Each digit of a powered hand has a small motor lying over its lead screw, and this part holds both on a flat plate; fifty are needed a year. Measured from the screw's axis at the part's rear face, the plate lies 6 mm below, in a slot 14.06 mm wide, with holes for M2.5 screws 7.5 mm forward and 5 mm to either side, and a 3 mm dowel 9 mm forward that stands up 2.5 mm; the motor's axis is 10.5 mm above, and gears run close behind the rear face, so nothing may project there. The motor is 10 mm across, with an 8 mm threaded nose 3 mm long and a ring nut 10 by 1.5 mm; the screw has a 9 by 4 mm thrust bearing, 1.5 mm of a 7 mm collar behind it, and a 6 mm bush 6 mm long, and an overload pulls it forward with 1,330 N.

The gears need an exact centre distance and the screw a stiff seat, so one milled block holds both axes. The motor's nose seat and both bearing seats are cut from one zero. In 7075 aluminium it can be small: 12 mm long, 14 wide and 23 high.

The thrust bearing sits in a 9 mm seat, 5.5 mm deep, open to the rear. Its floor is a ring from 6 to 9 mm, so 1,330 N puts 38 MPa on it. The reamed 6 mm bore ahead of it takes the bush.

The motor enters a 10.1 mm well from the front. A 1.5 mm web remains, which the ring nut clamps from a recess of its own depth, flush with the rear face.

A reamed hole in the foot fits the dowel, which takes the thrust: about 1,330 / (3 × 2) = 220 MPa where both are clear of their chamfers. The two M2.5 threads hold the foot down. The top is rounded round the motor, which saves mass.

The part in CadQuery (millimetres):

```python
"""Gear housing. x points forward and y up to the motor; the rear face is at x = -53 and the screw's axis at y = -10, z = 0."""

import cadquery as cq

PIVOT_D = 3
RUN = 0.03
BASE_Y, SCREW_Y = -16, -10
MODULE = 0.3
PINION_TEETH = 20
WHEEL_TEETH = 50
MOTOR_Y = SCREW_Y + MODULE * (PINION_TEETH + WHEEL_TEETH) / 2
HOUSING_BACK, HOUSING_FRONT, HOUSING_W = -53, -41, 14
HOUSING_SCREW = (-45.5, 5)
HOUSING_THREAD = 2.5
HOUSING_PIN_X = -44
MOTOR_X = -50
MOTOR_D = 10
NOSE_D = 8
MOTOR_NUT_D, MOTOR_NUT_T = 10, 1.5  # a ring nut clamps the motor once its leads are turned to the back of the hand
THRUST_X = -47.5
THRUST_D = 9
BUSH_D = 6
PITCH = {2: 0.4, 2.5: 0.45, 3: 0.5, 4: 0.7, 5: 0.8}
SIDES = (-1, 1)


def core(d, depth):
    """The drill under a blind tapped hole, with its point, up from the base at z = 0."""
    r = (d - PITCH[d]) / 2
    depth += 2.5 * PITCH[d]
    return (
        cq.Workplane("XY", origin=(HOUSING_SCREW[0], BASE_Y, 0))
        .polyline([(0, 0), (r, 0), (r, depth), (0, depth + 0.6 * r)])
        .close()
        .revolve(360, (0, 0, 0), (0, 1, 0))
    )


back = cq.Workplane("ZY", origin=(HOUSING_BACK, 0, 0))
front = cq.Workplane("YZ", origin=(HOUSING_FRONT, 0, 0))
base = cq.Workplane("XZ", origin=(0, BASE_Y, 0))

housing = (
    cq.Workplane("XY", origin=(HOUSING_BACK, BASE_Y, 0))
    .box(HOUSING_FRONT - HOUSING_BACK, MOTOR_Y + 6.5 - BASE_Y, HOUSING_W, centered=(False, False, True))
    .edges("|X and >Y")
    .fillet(6)
)

# screw's bush and thrust seat, motor's nose and ring nut
housing = (
    housing.copyWorkplane(back)
    .pushPoints([(0, SCREW_Y)])
    .hole(BUSH_D)
    .pushPoints([(0, SCREW_Y)])
    .cskHole(THRUST_D, THRUST_D + 0.6, 90, THRUST_X - HOUSING_BACK)
    .pushPoints([(0, MOTOR_Y)])
    .hole(NOSE_D + RUN)
    .pushPoints([(0, MOTOR_Y)])
    .hole(MOTOR_NUT_D + 0.3, MOTOR_NUT_T)
)

# motor
housing = (
    housing.copyWorkplane(front)
    .pushPoints([(MOTOR_Y, 0)])
    .cskHole(MOTOR_D + 0.1, MOTOR_D + 0.7, 90, HOUSING_FRONT - MOTOR_X)
)

# pin and housing screws
housing = (
    housing.copyWorkplane(base)
    .pushPoints([(HOUSING_PIN_X, 0)])
    .cskHole(PIVOT_D + RUN, PIVOT_D + 0.4, 90, SCREW_Y - BASE_Y - 2)
    .pushPoints([(HOUSING_SCREW[0], s * HOUSING_SCREW[1]) for s in SIDES])
    .cskHole(HOUSING_THREAD, 2.8, 90, 5.8)
)
for s in SIDES:
    housing = housing.cut(core(HOUSING_THREAD, 5.8).translate((0, 0, s * HOUSING_SCREW[1])))

result = housing
```
